Wet plugs of mud and seedlings, each 54 mm across, are collected in a basket that carries 700 N on an outdoor robot; two of these panels close its ends, so 40 are needed a year. The basket's floor and sides form a U of 2 mm aluminium, 480 mm wide and 395 mm high, with 5 mm outside bends. From the middle and the floor's underside, two fixed 6 mm pins enter the front panel at (±160, 18), and two floor tongues 34 mm wide pass through the rear panel at ±128; seawater must run out.

The panel must hold plugs in and let water out. I laser-cut it from 2 mm 5052 aluminium, the same thickness as the U, so that the two weld evenly. Its lower corners have a 5 mm radius to follow the bends.

Thirty-five holes of 20 mm drain the load. They are well under the 54 mm plug, and at 64 × 80 mm pitch they leave at least 44 mm of metal between them. Three notches at floor level, 40 mm wide and 10 mm high, empty the last water. The outer two also let the 34 mm tongues through.

The pin holes are 7.5 mm, so the basket finds its 6 mm pins easily even when muddy. Both panels get pin holes and notches, which makes front and rear the same piece. Edges are broken by 0.3 mm because people handle the basket.

The model, in CadQuery:

```python
"""Basket end: x runs across from the middle and y up; y = 890 is the underside of the basket's floor."""

import cadquery as cq

EDGE_BREAK = 0.3  # on cut edges that hands meet, where a piece is too large to tumble
TRAY_Z = 890
BASKET_W = 480
BASKET_TOP = 1285
BASKET_T = 2
BASKET_HOLE = 20
BASKET_ROWS = [928 + 80 * k for k in range(5)]
BASKET_END_PITCH = 64
BASKET_DRAINS = [k * BASKET_END_PITCH for k in (-2, 0, 2)]
BASKET_PINS = [(j * 160, 908) for j in (-1, 1)]

sheet = (
    cq.Workplane("XY")
    .moveTo(0, (TRAY_Z + BASKET_TOP) / 2)
    .rect(BASKET_W, BASKET_TOP - TRAY_Z)
    .extrude(BASKET_T)
    .edges("|Z")
    .edges("<Y")
    .fillet(5)
)

holes = (
    cq.Workplane("XY")
    .pushPoints([(k * BASKET_END_PITCH, z) for k in range(-3, 4) for z in BASKET_ROWS])
    .circle(BASKET_HOLE / 2)
    .extrude(BASKET_T)
)

drains = (
    cq.Workplane("XY")
    .pushPoints([(v, TRAY_Z + 2.5) for v in BASKET_DRAINS])
    .rect(40, 15)
    .extrude(BASKET_T)
    .edges("|Z")
    .fillet(4)
)

pins = cq.Workplane("XY").pushPoints(BASKET_PINS).circle(7.5 / 2).extrude(BASKET_T)

# Chamfers the cut edges on both faces of the sheet. The pin holes come afterwards, and stay square.
result = (
    sheet.cut(holes)
    .cut(drains)
    .faces("|Z")
    .edges()
    .chamfer(EDGE_BREAK)
    .cut(pins)
)
```
